Inside an electric cylinder, this piece joins a ball nut to a hollow rod. Its datum is the rod's rear face, rearward positive.
- Rod: 39.86 mm outside; mouth 36.2 for 3 mm, then M36 x 1.5 to 18 deep. Enter it no more than 20.
- Nut: body 34 x 34 mm ahead of a flange seated at +42, with four M5 screws on a 45 circle reaching 10.5 in. The 20 mm screw passes through.
- Cylinder: bore 62, four keyways at quarter turns.
- Carries four round-ended keys, 10.08 x 22.08 x 8.7, tops 32.7 from the axis; a ring magnet 61 x 57 x 4; and a guide band 62 x 54 x 9.5, as far rearward as possible.
- Air must pass between rod and cylinder, but not through the nut.
- Loads: 1910 N both ways, 1.9 N m.
- 1,500 a year.

I turn this from 6061-T6, with the nut's and the guide band's seats in one chucking so that nut and cylinder share an axis.

The body is 60 mm across and 42 long. In front an M36 x 1.5 nose reaches 16 mm into the rod, with a 36.18 pilot at its root, because a thread alone wouldn't keep the rod in line. The band's seat, 54 across, takes the last 9.7 mm, for the longest span to the front bearing. The magnet's seat lies just ahead of it.

The key slots are closed all round and 10 wide, so the keys press in. Their floors lie 24 from the axis, 7 mm above the nut's bore. They end at 24.5, and the M5 holes come down to 26.8, so both can share the same four angles.

The nut's bore is 37 deep for a 34 nut. A 3 mm cross hole opens into the space left in front and vents the rod there.

The part in FreeCAD (millimetres):

```python
"""Piston."""

import math
import FreeCAD as App
import Part
from FreeCAD import Vector

EDGE = 0.3  # broken edge
LEAD_IN = 0.5
PILOT_PLAY = 0.02  # the least play of the h7 pilot in the rod's H8 mouth
DRILL_POINT = 140
PITCH = {2: 0.4, 3: 0.5, 5: 0.8, 8: 1.25, 12: 1.75, 16: 2}
TAP_DRILL = {2: 1.6, 3: 2.5, 5: 4.2, 8: 6.8, 12: 10.2, 16: 14}
TAP_ROOM = 3  # pitches of drilled hole under a thread
M5_DEPTH = 12
KEYWAY_OUT = 33
ROD_THREAD = 36
ROD_PILOT_D = 36.2
NOSE_PILOT_L = 2.5
NOSE_L, RELIEF_D, RELIEF_W, THREAD_START = 16, 33.6, 3, 1.2  # the threaded nose
PISTON_D, PISTON_L, PISTON_BORE = 60, 42, 22
AIR_HOLE_D, AIR_HOLE_Z = 3, 7.5
MAGNET_SEAT_D, MAGNET_SEAT_L = 56.9, 5
BAND_SEAT_D = 54
BAND_SEAT_L = 9.7
BAND_Z = PISTON_L - BAND_SEAT_L
MAGNET_Z = BAND_Z - MAGNET_SEAT_L
SLOT_W, SLOT_L, SLOT_IN, SLOT_Z = 10, 22, 24, 13.5
STOPPER_PLAY = 0.3
STOPPER_H = KEYWAY_OUT - STOPPER_PLAY - SLOT_IN
DIAGONALS = (45, 135, 225, 315)
NUT_D = 34
NUT_L = 34
NUT_PCD = 45
NUT_SEAT_DEPTH = NUT_L + 3


def quarters(x, y):
    """A point and its copies at each quarter turn."""
    return [(x, y), (-y, x), (-x, -y), (y, -x)]


NUT_BOLTS = quarters(NUT_PCD / 2, 0)


def broken(corners):
    """Corners (diameter, z) or (diameter, z, chamfer) of a turned outline, with the chamfers drawn out."""
    points = []
    for k, (d, z, *size) in enumerate(corners):
        for other in (corners[k - 1], corners[(k + 1) % len(corners)]) if size else ():
            share = size[0] / math.hypot((other[0] - d) / 2, other[1] - z)
            points.append((d + (other[0] - d) * share, z + (other[1] - z) * share))
        if not size:
            points.append((d, z))
    return points


def turned(*corners):
    """A turned piece, revolved about z."""
    points = [Vector(d / 2, 0, z) for d, z in broken(corners)]
    face = Part.Face(Part.makePolygon(points + points[:1]))
    return face.revolve(Vector(0, 0, 0), Vector(0, 0, 1), 360)


def point_length(d):
    return d / 2 / math.tan(math.radians(DRILL_POINT / 2))


def drilled_depth(size, depth):
    return depth + TAP_ROOM * PITCH[size]


def blind_hole(d, depth, drill, floor):
    """The room of a blind hole that is drilled to its floor, then tapped or reamed; from z = 0 downward."""
    return turned((0, 0), (d, 0), (d, -depth), (drill, -depth), (drill, -floor), (0, -floor - point_length(drill)))


def tapped_hole(size, depth):
    return blind_hole(size, depth, TAP_DRILL[size], drilled_depth(size, depth))


def stopper_slot():
    """The room of the closed slot on the +x side."""
    r, s = SLOT_W / 2, (SLOT_L - SLOT_W) / 2
    low, high = SLOT_Z - s, SLOT_Z + s
    a, b = Vector(SLOT_IN, r, low), Vector(SLOT_IN, r, high)
    c, d = Vector(SLOT_IN, -r, high), Vector(SLOT_IN, -r, low)
    wire = Part.Wire([
        Part.LineSegment(a, b).toShape(),
        Part.Arc(b, Vector(SLOT_IN, 0, high + r), c).toShape(),
        Part.LineSegment(c, d).toShape(),
        Part.Arc(d, Vector(SLOT_IN, 0, low - r), a).toShape(),
    ])
    return Part.Face(wire).extrude(Vector(STOPPER_H, 0, 0))


floor, pilot, relief = PISTON_L - NUT_SEAT_DEPTH, ROD_PILOT_D - PILOT_PLAY, -NOSE_PILOT_L - RELIEF_W
piston = turned(
    (PISTON_BORE, -NOSE_L), (ROD_THREAD, -NOSE_L, THREAD_START), (ROD_THREAD, relief), (RELIEF_D, relief),
    (RELIEF_D, -NOSE_PILOT_L), (pilot, -NOSE_PILOT_L), (pilot, 0),
    (PISTON_D, 0, LEAD_IN), (PISTON_D, MAGNET_Z, EDGE), (MAGNET_SEAT_D, MAGNET_Z), (MAGNET_SEAT_D, BAND_Z, EDGE), (BAND_SEAT_D, BAND_Z),
    (BAND_SEAT_D, PISTON_L, LEAD_IN), (NUT_D, PISTON_L, LEAD_IN), (NUT_D, floor), (PISTON_BORE, floor))

# Closed slots for the rotation stoppers
slot = stopper_slot()
for angle in range(0, 360, 90):
    piston = piston.cut(slot.rotated(Vector(0, 0, 0), Vector(0, 0, 1), angle))

bolt_hole = tapped_hole(5, M5_DEPTH)
for x, y in NUT_BOLTS:
    piston = piston.cut(bolt_hole.translated(Vector(x, y, PISTON_L)))

# The rod breathes here, and not through the nut's grease
diagonal = math.radians(DIAGONALS[0])
outward = Vector(math.cos(diagonal), math.sin(diagonal), 0)
piston = piston.cut(Part.makeCylinder(AIR_HOLE_D / 2, PISTON_D / 2, Vector(0, 0, AIR_HOLE_Z), outward))

result = piston
Part.show(result)
```
